The back of a prosthetic palm needs a stiff form under its soft cover. Datum: wrist centre line; x toward the thumb, y out of the palm, z from the wrist face to the fingers.

- The cover's inside spans x −35 to 31 and reaches y −18.5 at z 47; at z 82 it spans x −44 to 32 and reaches y −15. Toward the fingers it parts into four knuckles.
- The matching front shell's rim lies at y −4, opposite this one's.
- Two flat metal seats at y −8.8 have M2 threads at (x, z) −26.3, 56 and 24.6, 71.2. The index finger's seat, at the same y, reaches x 30 from z 73 to 81.
- An electronics box fills x ±21.5, z 26.5 to 72, and must open from behind. The cover's edges hook in beside it, 1.4 mm wide, from z 28 to 66. A soft panel closes the cover behind the box, and its rounded top reaches z 74.3.
- Stay 10 mm short of the knuckles, at (25, 98), (4, 101), (−17, 96) and (−36, 87).

Loads are hand pressure and knocks, often wet. 300 a year.

This shell gives shape and carries no grip load, so a light plastic skin is enough. Its surface curves both ways and runs into four knuckles. At 300 a year an injection tool for that wouldn't pay, so it is printed in PA12 powder.

The wall is 1.2 mm and lies against the cover's inside. The whole middle is open over the electronics box, with 1.4 mm more on each side for the cover's hooked edges, and up to z 74.3 in the middle for the panel. What remains is two flanks, joined across the hand above the box. The shell ends 11 mm short of each knuckle.

A post of 6.2 mm diameter stands on each metal seat. The screw head sinks into a 4.4 mm well and clamps a floor of 1.2 mm, so it can't mark the cover. A relief leaves 0.4 mm over the index finger's seat, so the shell touches the metal only at its two posts. Its rim starts at y −4.6 (`SHELL_PARTING`), 0.6 mm short of the front shell's. Each print can be 0.3 mm out, so with no gap the rims could touch first and hold the posts up to 0.6 mm off their seats.

CAD program (FreeCAD, mm):

```python
"""Back shell."""

import math
import FreeCAD as App
import Part
from FreeCAD import Vector

FINGERS = {  # knuckle (x, y, z), fan angle, tip size
    "index": ((25.2, 1, 98.1), 4, "medium"),
    "middle": ((3.7, 0, 101.3), -3.5, "long"),
    "ring": ((-17, 0, 95.6), -11.2, "medium"),
    "little": ((-35.8, 2, 86.9), -19.3, "short"),
}
PRONG_Y = -8.8
BOX_HALF = 21.5
BOX_Z = (26.5, 72)
BOX_R = 3
SCREW_HOLE_D = 2.4
SHELL_WALL, SHELL_START, SHELL_PARTING, SHELL_PLAY = 1.2, 27, -4.6, 0.2  # the front shell's rim lies at -4, and each print can be 0.3 out
BACK_SHELL_ENDS = (-11, -11, -11, -11)
BACK_SHELL_SCREWS = [(-26.3, 56), (24.6, 71.2)]
SHELL_POST_D = 6.2
SHELL_WELL_D = 4.4
SHELL_FLOOR = 1.2
LIP_W = 1.4
LIP_Z = (28, 66)
PALM = [(21.8, -21, 21, -15.5, 15, -1), (22.4, -23.6, 23.6, -17.4, 16.8, -1.5), (23.4, -25.3, 25.4, -18.5, 17.8, -2),
        (26, -27.6, 27.8, -19.6, 18.8, -3), (32, -31.3, 30.2, -20.2, 19.3, -3), (38, -33.9, 31.3, -20.3, 18.6, -3),
        (47, -36.8, 32.3, -20.2, 16.2, -3), (58, -39.9, 32.4, -19.8, 13.8, -3), (70, -42.8, 32.8, -19, 13.2, -3),
        (82, -45.6, 33.5, -17.8, 13.2, -3), (91, -47.9, 34.2, -17, 12.6, -3), (100, -50.3, 34.9, -16.5, 12, -3),
        (117, -55.8, 35.9, -16.4, 11, -3)]
PALM_WALL = 1.7
COLLAR_HALF = 9.2
COLLAR_Y = (-16.4, 10.8)
PANEL = [(16.4, 20), (26, 74.3, 20.5)]
PANEL_Y = -8


def prism(y, corners, depth):
    """From the plane at y toward -Y: a polygon of corners (x, z), or (x, z, radius) where they are rounded."""
    points, ends = [Vector(c[0], y, c[1]) for c in corners], []
    for before, p, after, corner in zip(points[-1:] + points, points, points[1:] + points, corners):
        if len(corner) < 3 or not corner[2]:
            ends.append((p, None, p))
            continue
        a, b = (before - p).normalize(), (after - p).normalize()
        half = a.getAngle(b) / 2
        reach = corner[2] / math.tan(half)
        middle = p + (a + b).normalize() * (corner[2] * (1 / math.sin(half) - 1))
        ends.append((p + a * reach, middle, p + b * reach))
    edges = []
    for (start, middle, end), following in zip(ends, ends[1:] + ends):
        if middle:
            edges.append(Part.Arc(start, middle, end).toShape())
        edges.append(Part.LineSegment(end, following[0]).toShape())
    return Part.Face(Part.Wire(edges)).extrude(Vector(0, -depth, 0))


def both_sides(corners):
    return [*corners, *[(-c[0], *c[1:]) for c in reversed(corners)]]


def oblong(u, v, radius=0):
    return [(u[0], v[0], radius), (u[1], v[0], radius), (u[1], v[1], radius), (u[0], v[1], radius)]


def rod(y, centre, d, depth):
    """A cylinder from the plane at y toward -Y."""
    return Part.makeCylinder(d / 2, depth, Vector(centre[0], y, centre[1]), Vector(0, -1, 0))


def bisect(values, x):
    """How many of the rising values are not above x."""
    return sum(1 for value in values if value <= x)


def even(rows, count):
    """Rows at even steps, on curves that pass through the given ones and never overshoot them."""
    steps = [math.hypot(b[0] - a[0], max(abs(v - u) for u, v in zip(a[1:4], b[1:4]))) for a, b in zip(rows, rows[1:])]
    rates = [[(v - u) / h for u, v in zip(a, b)] for a, b, h in zip(rows, rows[1:], steps)]
    slopes = [rates[0], *([2 * p * q / (p + q) if p * q > 0 else 0 for p, q in zip(a, b)] for a, b in zip(rates, rates[1:])), rates[-1]]
    run, out = [0], []
    for step in steps:
        run.append(run[-1] + step)
    for i in range(count):
        s = i * run[-1] / (count - 1)
        k = min(bisect(run, s), len(steps)) - 1
        t, h = (s - run[k]) / steps[k], steps[k]
        out.append([(1 + 2 * t) * (1 - t) ** 2 * a + t * (1 - t) ** 2 * h * p + t * t * (3 - 2 * t) * b + t * t * (t - 1) * h * q
                    for a, b, p, q in zip(rows[k], rows[k + 1], slopes[k], slopes[k + 1])])
    return out


def between(rows, z, column):
    k = min(max(bisect([r[0] for r in rows], z), 1), len(rows) - 1)
    a, b = rows[k - 1], rows[k]
    return a[column] + (b[column] - a[column]) * (z - a[0]) / (b[0] - a[0])


def ring_through(points):
    curve = Part.BSplineCurve()
    curve.interpolate(Points=[Vector(*p) for p in points], PeriodicFlag=True,
                      Parameters=[float(i) for i in range(len(points) + 1)])
    return Part.Wire([curve.toShape()])


def on_finger(name, x, z):
    """A point of a finger's frame as (x, z) of the hand."""
    at, fan, _ = FINGERS[name]
    c, s = math.cos(math.radians(fan)), math.sin(math.radians(fan))
    return (at[0] + x * c + z * s, at[2] - x * s + z * c)


def eased(t):
    t = min(max(t, 0), 1)
    return t * t * (3 - 2 * t)


def palm_section(z, x0, x1, back, palm, mid, wall):
    """Oval at the wrist; toward the fingers it parts into four knuckles with a valley between each two."""
    full = lambda u, n: max(1 - abs(u) ** n, 0) ** (1 / n)
    fingers = list(FINGERS.values())[::-1]
    high = max(z, 80)
    left, right = (x0, x1) if z >= 80 else (between(PALM, high, 1), between(PALM, high, 2))
    centres = [at[0] + (high - at[2]) * math.tan(math.radians(fan)) for at, fan, _ in fingers]
    stations = []  # x, the knuckle's y, how far toward the hand's edge, how far into a valley
    for k, ((at, fan, _), centre) in enumerate(zip(fingers, centres)):
        for t in (-0.99, -0.93, -0.72, -0.4, 0, 0.4, 0.72, 0.93, 0.99):
            if (k == 0 and t < 0) or (k == 3 and t > 0):
                stations.append((centre + abs(t) * ((left if t < 0 else right) - centre), at[1], t, 0))
            elif abs(t) < 0.95:
                stations.append((centre + t * COLLAR_HALF / math.cos(math.radians(fan)), at[1], 0, 1 - full(0.96 * t, 2.7)))
        if k < 3:
            beside = fingers[k + 1][0]
            stations.append(((centre + centres[k + 1]) / 2, (at[1] + beside[1]) / 2, 0, 0.52))
    arch = [(c, *f[0][1:]) for c, f in zip(centres, fingers)]
    halves = []
    for y, collar, n_palm, n_collar, depth in ((back, COLLAR_Y[0], 3.2, 2.7, 1), (palm, COLLAR_Y[1], 3.8, 4.5, 0.6)):
        inward, points = math.copysign(wall, y), []
        for x, knuckle_y, edge, valley in stations:
            u = (2 * x - left - right) / (right - left)
            oval = (y - inward - mid) * full(u, n_palm)
            arch_x = min(max(x, centres[0]), centres[-1])
            arch_y, arch_z = between(arch, arch_x, 1), between(arch, arch_x, 2)
            along = z - arch_z
            knuckle = (arch_y + (knuckle_y - arch_y) * eased((along + 10) / 14) + collar - inward - mid) * full(edge, n_collar)
            rise = oval + (knuckle - oval) * eased((along + 42) / 38)
            rise *= 1 - depth * valley * eased((along + 22) / 32) ** 2.2
            points.append(((x0 + x1) / 2 + u * ((x1 - x0) / 2 - wall), mid + rise, z))
        halves.append(points)
    ring = [(x0 + wall, mid, z), *halves[0], (x1 - wall, mid, z), *reversed(halves[1])]
    return ring_through(ring[-13:] + ring[:-13])


def palm_loft(rows, count, wall):
    return Part.makeLoft([palm_section(*row, wall) for row in even(rows, count)], True, False, False, 8)


def palm_body(wall):
    return palm_loft([(PALM[0][0] + wall, *PALM[1][1:]), *PALM[3:]], 30, wall)


def beyond(ends):
    """All that lies past these distances from the four knuckles."""
    arch = [on_finger("index", 20, ends[0]), *[on_finger(name, 0, end) for name, end in zip(FINGERS, ends)], on_finger("little", -20, ends[-1])]
    return prism(30, [*arch, (-70, 130), (50, 130)], 60)


def shell_hollow():
    return palm_loft(PALM[3:-1], 20, PALM_WALL + SHELL_WALL)


def shell(ends, seat, screws):
    """The half toward -Y, with a post for each screw that stands on the seat."""
    hollow = shell_hollow()
    for at in screws:
        hollow = hollow.cut(rod(seat, at, SHELL_POST_D, 20))
    part = Part.makeBox(90, 25, 100 - SHELL_START, Vector(-50, SHELL_PARTING - 25, SHELL_START))
    part = part.cut(beyond(ends))
    part = part.common(palm_body(PALM_WALL))
    part = part.cut(hollow)
    for at in screws:
        part = part.cut(rod(seat, at, SCREW_HOLE_D, SHELL_FLOOR))
        part = part.cut(rod(seat - SHELL_FLOOR, at, SHELL_WELL_D, 20))
    return part.removeSplitter()


def box_outline(grow=0):
    return oblong((-BOX_HALF - grow, BOX_HALF + grow), (BOX_Z[0] - grow, BOX_Z[1] + grow), BOX_R + grow)


half = BOX_HALF + LIP_W
part = shell(BACK_SHELL_ENDS, PRONG_Y, BACK_SHELL_SCREWS)
window = prism(PANEL_Y, box_outline(SHELL_PLAY), 15)
window = window.fuse(prism(PANEL_Y, oblong((-half, half), (0, LIP_Z[1] + SHELL_PLAY)), 15))
window = window.fuse(prism(PANEL_Y, both_sides(PANEL), 15)).removeSplitter()
part = part.cut(window)
part = part.cut(Part.makeBox(11.8, 10, 10.5, Vector(28.2, PRONG_Y - 0.4, 71.5)))  # for the index finger's prong

result = part.removeSplitter()
Part.show(result)
```
